- Holds two servo drives, one above the other, upright on a horizontal aluminium mounting plate 5 mm thick.
- Datum: the plate's top, z = 0, and the vertical plane of the drives' backs, y = 0; the drives stick out toward -y.
- Each drive is 168 wide and 40 high, with two M4 fixing holes 156 apart. Their centre lines are at z = 27 and z = 77.
- Masses and depths: 1.0 kg and 170 mm below, 0.8 kg and 135 mm above.
- Behind, a mains filter begins at y = 32. Sideways, the plate ends 87 mm from the drives' middle.
- The drives are screwed on from the front, with no room for a spanner behind.
- Dry, closed electrical bay.
- 60 a year.

Two drives hanging off an upright face call for an angle. I cut it from 3 mm galvanised sheet and fold it once; in a dry bay zinc needs no further coat.

The wall is 172 wide and 97 high, level with the upper drive's top. The drives' weight gives about 9.8 x 85 + 7.8 x 67 ≈ 1.4 N·m, or some 5 MPa in the wall.

The foot points forward under the drives, 25 mm from their backs, so it resists their tipping. Three M4 screws hold it, 15 mm in front of the wall. The lower drive starts at z = 7, while foot and button heads reach 5.2, so they pass beneath. The foot therefore has to be screwed down before the drives go on.

Four holes in the wall take press-in M4 nuts, so nobody has to reach behind.

CAD program (FreeCAD, mm):

```python
"""Drive bracket."""

import math
import FreeCAD as App
import Part
from FreeCAD import Vector

BACK = Vector(0, 1, 0)
DOWN = Vector(0, 0, -1)
SKIRT_Z = 70
FLOOR_T = 2
FRAME_Z = SKIRT_Z + FLOOR_T
RUNNER_H = 8
BAY = (370, 590, 5)
BAY_Z = FRAME_Z + RUNNER_H + BAY[2]
DRIVE_BRACKET = (172, 25, 97)
DRIVE_X, DRIVE_Y, DRIVE_HOLES = 98, 208, 156
DRIVES = {"Travel drive": (112, 170), "Lift drive": (162, 135)}  # level, depth
CLEARANCE = {2.5: 2.9, 3: 3.4, 4: 4.5, 5: 5.5, 6: 6.6, 8: 9}
CLINCH = {3: (4.2, 6.3, 1.5), 4: (5.4, 7.9, 2)}  # shank, body, height


def grid(xs, ys, zs):
    xs, ys, zs = (v if isinstance(v, (list, tuple)) else [v] for v in (xs, ys, zs))
    return [Vector(x, y, z) for x in xs for y in ys for z in zs]


def pair(middle, offset):
    return [middle - offset, middle + offset]


def row(middle, pitch, count):
    return [middle + pitch * (k - (count - 1) / 2) for k in range(count)]


DRIVE_BRACKET_BOLTS = grid(row(DRIVE_X, 55, 3), DRIVE_Y - 15, BAY_Z + 3)
DRIVE_BOLTS = grid(pair(DRIVE_X, DRIVE_HOLES / 2), DRIVE_Y - 3, [z for z, _ in DRIVES.values()])
DRIVE_BRACKET_AT = Vector(DRIVE_X, DRIVE_Y, BAY_Z)


def local(points, origin):
    return [p - origin for p in points]


def rounds(points, way, d, length):
    return [Part.makeCylinder(d / 2, length, p, way) for p in points]


(wide, foot, high), t = DRIVE_BRACKET, 3
m = 4

# The section of the bent sheet, with inside radius t
x = -wide / 2
bend = Vector(x, -t, 2 * t)
slant = Vector(0, math.sqrt(0.5), -math.sqrt(0.5))
p1 = Vector(x, -foot, 0)
p2 = Vector(x, -t, 0)
p3 = Vector(x, t, 2 * t)
p4 = Vector(x, t, high)
p5 = Vector(x, 0, high)
p6 = Vector(x, 0, 2 * t)
p7 = Vector(x, -t, t)
p8 = Vector(x, -foot, t)
section = Part.Wire([
    Part.LineSegment(p1, p2).toShape(),
    Part.Arc(p2, bend + slant * (2 * t), p3).toShape(),
    Part.LineSegment(p3, p4).toShape(),
    Part.LineSegment(p4, p5).toShape(),
    Part.LineSegment(p5, p6).toShape(),
    Part.Arc(p6, bend + slant * t, p7).toShape(),
    Part.LineSegment(p7, p8).toShape(),
    Part.LineSegment(p8, p1).toShape(),
])
bracket = Part.Face(section).extrude(Vector(wide, 0, 0))

holes = rounds(local(DRIVE_BRACKET_BOLTS, DRIVE_BRACKET_AT), DOWN, CLEARANCE[m], t)
thread_mouths = [p + BACK * t for p in local(DRIVE_BOLTS, DRIVE_BRACKET_AT)]
holes += rounds(thread_mouths, BACK, CLINCH[m][0], t)

result = bracket.cut(holes)
Part.show(result)
```
